The upper run of a small flat belt needs support between its two rollers. The belt is 90 mm wide and 1 mm thick, moves at 54 mm/s either way, and carries workpieces of 0.2 kg.

Take the head roller's axis and the tops of the side rails as datums. The rollers are 25 mm across, level on top with the rails, and 523 mm apart. The tail roller can be moved 4 mm either way to set tension. The rails' inner faces are to be held 95 mm apart. M5 screws come inward through each rail 95 and 434 mm from the head axis, 12.5 mm below the rail tops. The belt's lower run passes 25 mm below the rail tops.

The rails have no access for loose nuts once the belt is on.

The belt rubs on this surface all day, so I want a smooth face with no coating to wear through: bare 304 stainless, 1.5 mm, laser-cut and folded.

It is an inverted channel. The top lies level with the rails and rollers, so the belt runs flat. The outside width is 95 mm, and with the screws tight it also spaces the rails. The flanges are 21 mm deep, enough to take the screws at 12.5 mm and still 4 mm clear of the returning belt.

Four 6.4 mm holes take pressed-in M5 clinch nuts, so no nut has to be held inside the belt loop. They must be the hardened kind made for stainless sheet, as ordinary steel ones are too soft to press into 304.

The bed is 487 mm long. It starts 3.5 mm from the head roller and ends 7.5 mm from the tail roller. That second gap shrinks to 3.5 mm when the tail roller is moved fully in, so the two never touch.

CAD program (build123d, mm):

```python
"""Slider bed. The head roller's axis is at x = 15, the tail roller lies toward +x, and the rail tops are at z = 0."""

from collections import namedtuple
from functools import cache
from itertools import pairwise
from build123d import *

UP = (0, 0, 1)
RIGHT = (1, 0, 0)
BACK = (0, 1, 0)
SIDES = (-1, 1)


def at(x, y, z, way=UP, along=None):
    """A place whose z axis points along way, and whose x axis along along."""
    return Plane((x, y, z), x_dir=along or (RIGHT if abs(way[0]) < 0.9 else BACK), z_dir=way).location


PANEL = 1.5
Series = namedtuple("Series", "cell mouth recess cavity shoulder floor core thread")
SERIES_25 = Series(cell=25, mouth=6.2, recess=8.4, cavity=13, shoulder=4.3, floor=8, core=4.2, thread=5)
POST = SERIES_25.cell
RAIL_Y = 60
RAIL_IN = RAIL_Y - POST / 2
BED_X, BED_FLANGE, BED_SCREW_X, CLINCH_HOLE = (31, 518), 21, (110, 449), 6.4
HANGING = (Align.CENTER, Align.CENTER, Align.MAX)
CUT = Mode.SUBTRACT


def bore(d, depth, *places):
    """A flat-bottomed hole sunk from each place."""
    with Locations(*places):
        Cylinder(d / 2, depth, align=HANGING, mode=CUT)


def folded(plane, path, t, length):
    """Sheet whose middle follows path in the plane, extruded along the plane's normal."""
    points = [Vector(*p) for p in path]
    ways = [(b - a).normalized() for a, b in pairwise(points)]
    right, left, rounds = [], [], []
    for point, u, v in zip(points, [ways[0], *ways], [*ways, ways[-1]]):
        aside, turn = Vector(0, 0, 1).cross(u + v) * (t / 2 / (1 + u.dot(v))), u.cross(v).Z
        right.append(point - aside)
        left.append(point + aside)
        if abs(turn) > 1e-6:
            rounds += [(left[-1], t if turn > 0 else 2 * t), (right[-1], 2 * t if turn > 0 else t)]
    with BuildSketch(plane) as section:
        Polygon(*right, *left[::-1], align=None)
        for corner, radius in rounds:
            fillet(section.vertices().sort_by_distance(corner)[0], radius)
    extrude(section.sketch, amount=length, dir=plane.z_dir)


BED_NUTS = [at(x, j * (RAIL_IN - PANEL), -POST / 2, (0, -j, 0)) for j in SIDES for x in BED_SCREW_X]


@cache
def make_slider_bed():
    t, wall = PANEL, RAIL_IN - PANEL / 2
    with BuildPart() as part:
        folded(Plane.YZ.offset(BED_X[0]), [(-wall, -BED_FLANGE), (-wall, -t / 2), (wall, -t / 2), (wall, -BED_FLANGE)], t, BED_X[1] - BED_X[0])
        bore(CLINCH_HOLE, t, *BED_NUTS)
    return part.part


result = make_slider_bed()
```
